Your part is the fixed grinding ring of a hand coffee grinder with a level shaft. A cone turns inside it, cracks the beans and grinds them.

Heights are from the bottom of the ring's seat, where the grounds leave.
- Seat: 38 mm across, 13 mm deep in the housing, plus 2 mm in the cover, which must clamp the ring. Two notches, 6 mm wide and centred on radius 19, lie 83° either side of straight down.
- Cone: 15 mm radius at its wide end, flank at 25° to the axis, 32 slanted fine teeth, then spiral flights of 12 mm radius. It turns clockwise, seen from the cover, and moves along the axis to set the gap, down to contact.
- Beans slide in from straight above, over a shelf 5.4 mm up.

A jam brings 13.5 N m. Coffee oil, damp, ten years of daily use. One per grinder, 20,000 a year.

Teeth that touch food and must stay sharp call for hardened stainless steel 420. With this many small teeth I have the ring metal injection moulded, then grind the tips, the outside above the lugs and both ends.

The lower 5.4 mm is the grinding flank, at the cone's 25° and 15 mm radius at the exit. It has 36 slanted teeth, 0.75 mm deep at the inlet and 0.35 mm at the exit. With 32 on the cone, only four pairs line up at once, which smooths the turning. Above are coarse teeth at a pitch of 30°, 1.5 to 2.1 mm deep, which crack the beans against the flights. Their grooves run on into the flank, where they cut away part of the fine teeth, and fade out 1.8 mm above the exit. A 120° window above the shelf interrupts them and lets the beans in.

The ring is 37.96 mm across and 15.04 mm high, so it stands 0.04 mm proud and the cover clamps it. Two 5.7 mm lugs sit in the notches. In a jam, if they share evenly, each takes 13.5 / 2 / 0.019 = 355 N, about 12 MPa in shear. Not being opposite, they allow only one position.

CAD program (CadQuery, mm):

```python
"""Ring burr. z = 0 is the end where the grounds leave; in the grinder z lies level and -x is up."""

import math
import cadquery as cq

SEAT_D = 38
SEAT_DEEP = 13
REGISTER = 2
CONE_R, FLANK = 15, 25  # radius of both burrs at the exit; half angle of their flanks
RING_D, RING_NIP, RING_TIP, RING_MOUTH = 37.96, 0.04, 12.5, 13.1  # the ring stands proud by the nip, so that the cover clamps it
RING_H = SEAT_DEEP + REGISTER + RING_NIP
LUG_D, LUG_ANGLE = 5.7, 83  # the lugs are not opposite, so the ring fits one way only
WINDOW_ANGLE = 120  # where the beans fall in
RING_COARSE, COARSE_DEEP, RING_FINE, RING_STEEP, RING_TWIST = 12, (1.5, 2.1), 36, 80, 12
FINE_DEEP = (0.35, 0.75)  # of the fine teeth, at the exit and at their inner end
TIP_STOCK, GRIND_STOCK = 0.2, 0.1  # ground off the teeth, and off the ring's pilot and ends, after hardening
SIDES = (-1, 1)


def polar(r, degrees):
    return r * math.cos(math.radians(degrees)), r * math.sin(math.radians(degrees))


def turn(*corners):
    """Revolves a section drawn in (radius, z)."""
    return cq.Workplane("XZ").polyline(corners).close().revolve(360, (0, 0, 0), (0, 1, 0))


def flank_z(r):
    """How far above its wide end a burr's flank has this radius."""
    return (CONE_R - r) / math.tan(math.radians(FLANK))


def flank_r(z):
    return CONE_R - z * math.tan(math.radians(FLANK))


def fine_depth(share):
    return TIP_STOCK + FINE_DEEP[0] + share * (FINE_DEEP[1] - FINE_DEEP[0])


def saw_teeth(count, steep, z, inner, outer, turned):
    """A section through teeth, each with a steep face and a long back."""
    face = math.degrees(math.log(outer / inner) / math.tan(math.radians(steep)))
    corners = [cq.Vector(*polar(r, turned + 360 * k / count + lag), z) for k in range(count) for r, lag in ((inner, 0), (outer, face))]
    return cq.Wire.makePolygon(corners, close=True)


def ring_tips():
    """Radius and z of the ring's ground tooth tips."""
    return [(CONE_R, 0), (RING_TIP, flank_z(RING_TIP))]


def ring_blank():
    """Coarse teeth in the mouth crack the beans; slanted fine teeth on the flank run to the exit."""
    knee, r, back, front = flank_z(RING_TIP), RING_D / 2, -GRIND_STOCK, RING_H + GRIND_STOCK
    land = r + GRIND_STOCK

    def coarse(z, tip, deep):
        return saw_teeth(RING_COARSE, RING_STEEP, z, tip, tip + deep, -8)

    def fine(share):
        z = back + share * (knee - back)
        tip = flank_r(z) - TIP_STOCK
        return saw_teeth(RING_FINE, RING_STEEP, z, tip, tip + fine_depth(share), RING_TWIST * share)

    ring = turn((0, back), (r - 0.7, back), (r - 0.25, 0.4), (r - 0.15, knee), (land + 0.1, knee), (land, front - 0.7), (land - 0.7, front), (0, front))
    for s in SIDES:
        lug = cq.Solid.makeCone(LUG_D / 2 - 0.1, LUG_D / 2, knee - back, pnt=cq.Vector(*polar(SEAT_D / 2, s * LUG_ANGLE), back))
        ring = ring.union(lug)
    fine_teeth = cq.Solid.makeLoft([fine(k / 3) for k in range(4)])
    coarse_teeth = cq.Solid.makeLoft(
        [coarse(0, RING_TIP + 0.2, COARSE_DEEP[0]), coarse(knee, RING_TIP + 0.1, COARSE_DEEP[0]), coarse(front, RING_MOUTH, COARSE_DEEP[1])],
        True,
    )
    window = (
        cq.Workplane("XY", origin=(0, 0, knee))
        .polyline([(0, 0), *[polar(2 * RING_D, 180 + s * WINDOW_ANGLE / 2) for s in SIDES]])
        .close()
        .extrude(RING_H, taper=-1)
    )
    return ring.cut(fine_teeth).cut(coarse_teeth).cut(window)


knee, r = flank_z(RING_TIP), RING_D / 2
envelope = turn(*ring_tips(), (RING_TIP, RING_H), (r, RING_H), (r, knee), (r + LUG_D, knee), (r + LUG_D, 0))

result = ring_blank().intersect(envelope, clean=True)
```
